Needed: the duct round the propeller of a pool robot's pump, 20,000 a year. It guides 230 L/min upward and out through the robot's top. Datum: the propeller's axis and the duct's seat.
- Seat: three posts at 51 mm radius, at −60°, 60° and 180°, for 2.9 mm screws driven from above.
- Propeller: 76 mm across, 2,800 rpm, 0.22 N·m. Its blades lie 8 to 17 mm above the seat, and its screw head ends at 26.4 mm.
- Shell: a plate from 32.5 to 35 mm height with an 82.2 mm hole. The duct passes through it, and little water may leak back round it.
- A foam block leaves 89 mm diameter free from 6 mm height upward.
- Water enters from all sides below the seat, and should leave without swirl.
- Chlorinated water.

Blade-tip clearance decides a propeller's duct. The bore is 78 mm at the blades, so about 1 mm stays free all round. A moulding in ABS holds that without machining, and the bore tapers by only 0.8°.

Below the blades the bore opens to a flared 90 mm mouth, because water arriving from the sides would break away at a sharp edge. Above the propeller's screw, five vanes 9 mm deep take the swirl out and carry its 0.22 N·m into the duct. They start 30 mm up, 3.6 mm clear of the screw head.

The neck is 81.2 mm across and stands in the shell's hole with 0.5 mm a side. A shoulder just under the plate laps that gap, so water would have to turn twice to leak back. Three ears, 2.5 mm thick, take the screws outside the flow.

The part in build123d (millimetres):

```python
"""Pump duct."""

import math
from build123d import *

WALL = 2.5
DRAFT = 1
FINE_DRAFT = 0.6  # ribs, bosses and bores
CLEAR = {"large": 4.6, "medium": 3.9, "small": 3.3}
PUMP_X = 68
DUCT_Z, DUCT_BORE, DUCT_MOUTH, DUCT_EAR_R, DUCT_EAR, VANES = (174, 213), 78, 90, 51, 14, 5
DUCT_NECK, DUCT_LAP = 81.2, 1.4  # its neck stands in the shell, and a shoulder under the neck laps the gap
DUCT_POSTS = [(PUMP_X + DUCT_EAR_R * math.cos(math.radians(a)), DUCT_EAR_R * math.sin(math.radians(a))) for a in (-60, 60, 180)]
GRILLE_Z = (209, 220.5, 241)


def tan(angle):
    return math.tan(math.radians(angle))


def rod(start, way, d, length, draft=0.0):
    """A round bar that narrows by its draft on its way."""
    plane = Plane(start, z_dir=way)
    return Solid.make_cone(d / 2, d / 2 - length * tan(draft), length, plane) if draft else Solid.make_cylinder(d / 2, length, plane)


def post(x, y, z0, z1, d, draft=FINE_DRAFT):
    """An upright rod, d across at z0."""
    return rod((x, y, z0), (0, 0, z1 - z0), d, abs(z1 - z0), draft)


def rounded(x0, x1, y0, y1, r, z):
    corners = Wire.make_polygon([(x0, y0, z), (x1, y0, z), (x1, y1, z), (x0, y1, z)])
    return corners.fillet_2d(r, corners.vertices()) if r else corners


def pad(x0, x1, y0, y1, r, z0, z1, draft=DRAFT):
    """A rounded block, as given at z0, that narrows by its draft toward z1."""
    s = abs(z1 - z0) * tan(draft)
    return Solid.make_loft([rounded(x0, x1, y0, y1, r, z0), rounded(x0 + s, x1 - s, y0 + s, y1 - s, r and r - s, z1)], ruled=True)


def ring_of(count, shape, start=0.0):
    return [shape.rotate(Axis.Z, start + k * 360 / count) for k in range(count)]


height, bore, mouth = DUCT_Z[1] - DUCT_Z[0], DUCT_BORE / 2, DUCT_MOUTH / 2
top, neck, shoulder = bore - 30 * tan(FINE_DRAFT), DUCT_NECK / 2, GRILLE_Z[0] - WALL - 0.2 - DUCT_Z[0]
with BuildPart() as duct:
    with BuildSketch(Plane.XZ):
        Polygon((mouth, 0), (mouth + 1.5, 0), (mouth + 1.5, 1.5), (bore + 3.9, 5.5), (neck + DUCT_LAP + 0.3, 10), (neck + DUCT_LAP, shoulder), (neck, shoulder), (neck - 0.1, height - 1), (neck - 0.7, height), (top, height), (bore + 0.1, 9), (bore + 1.8, 3.5), align=None)
    revolve(axis=Axis.Z)
    with BuildSketch():
        with Locations(*[(x - PUMP_X, y) for x, y in DUCT_POSTS]):
            Circle(DUCT_EAR / 2)
        Circle(mouth + 0.3, mode=Mode.SUBTRACT)
    extrude(amount=WALL)
    add(ring_of(VANES, pad(5, top + 1, -1, 1, 0, height, height - 9)))  # guide vanes take the swirl out
    add(post(0, 0, height, height - 9, 13))
    add(post(0, 0, height - 9, height, 9), mode=Mode.SUBTRACT)
    add([post(x - PUMP_X, y, 0, WALL, CLEAR["small"], 0) for x, y in DUCT_POSTS], mode=Mode.SUBTRACT)

result = duct.part
```
